A paralysed thumb rests in a hard plastic splint, and the wearer may not feel it rub. Design the lining that goes between the two.

The splint is a tapering shell 1.6 mm thick, open at both ends. Measured from its tip rim, the inside is an oval of 26 x 24 mm at 2 mm, 34 x 30 mm at 33 mm and 37 x 32 mm at 67 mm. The wide mouth is cut obliquely: it ends about 30 mm from the tip on one side and 75 mm on the other, and its edge lies on the ball of the thumb. The inside is level along its underside and bends a little sideways: its centre at 33 mm lies 3 mm nearer the long side than at 2 mm, and at 67 mm it lies 1 mm farther from that side than at 2 mm.

Both cut rims must be covered. The lining has to stay put when the thumb is pushed in or drawn out, and come out for washing without tools. It needs to leave as much room for the thumb as possible. 100 a year.

Numb skin needs a soft layer everywhere, above all at the hard rims. I mould the lining in silicone to the splint's inside shape, only 1 mm thick, so the thumb loses 2 mm of width.

At both ends the wall grows into a rim 2.2 mm wide. It fills the splint's 1.6 mm thickness and stands 0.6 mm proud of its outside, 3.2 mm in all. The skin therefore meets silicone and not a cut edge.

The two rims also hold the lining. One butts against the tip, the other against the oblique mouth, so it can't slide either way. To fit or wash it, the lining is folded and pushed through the mouth.

The mould has two halves round a thumb-shaped core. The lining widens over most of its length and narrows only slightly at the mouth's long side, where silicone gives, so the core draws out that way.

The model, in CadQuery:

```python
"""Splint skin. The silicone between splint and thumb, with a lip round each rim.
x runs from the lining's own tip end toward the mouth, so the splint's tip rim lies at x = 2.2. The splint's underside lies at z = 0."""

import cadquery as cq

SPLINT_ROWS = [(-6, -1, 13.5, 13), (4, 0.5, 14.5, 13.5), (18, 3, 16.5, 15), (35, 3.5, 18.5, 16.5), (52, 2, 20, 17.5), (69, -0.5, 20, 17.5), (88, -4, 18.5, 16)]
SPLINT_MOUTH = [(24, -24), (36, -15), (52, -12.5), (67, -9), (77, 3), (80, 26)]  # the edge that lies on the ball of the thumb
SPLINT_T, SKIN_T, LIP_W, LIP_H = 1.6, 1, 2.2, 0.6  # thicknesses


def spaced(a, b, count):
    return [a + (b - a) * k / (count - 1) for k in range(count)]


def splint_body(under):
    """The splint's form, this far under its outside."""
    rows = [
        cq.Wire.makeEllipse(w - under, h - under, cq.Vector(x, y, h), cq.Vector(1, 0, 0), cq.Vector(0, 1, 0))
        for x, y, w, h in SPLINT_ROWS
    ]
    return cq.Workplane(obj=cq.Solid.makeLoft(rows))


def splint_trim(inset):
    """What is kept of the form, between the open tip and the mouth."""
    mouth = cq.Edge.makeSpline([cq.Vector(x, y, 0) for x, y in SPLINT_MOUTH])
    edge = [mouth.positionAt(t) + cq.Vector(0, 0, 1).cross(mouth.tangentAt(t)) * inset for t in spaced(0, 1, 12)]
    return (
        cq.Workplane("XY")
        .spline([(p.x, p.y) for p in edge])
        .lineTo(inset, edge[-1].y)
        .lineTo(inset, edge[0].y)
        .close()
        .extrude(50, both=True)
    )


shell = splint_trim(LIP_W).cut(splint_body(SPLINT_T))
skin = (
    splint_body(-LIP_H)
    .intersect(splint_trim(0))
    .cut(shell)
    .cut(splint_body(SPLINT_T + SKIN_T))
)

result = skin
```
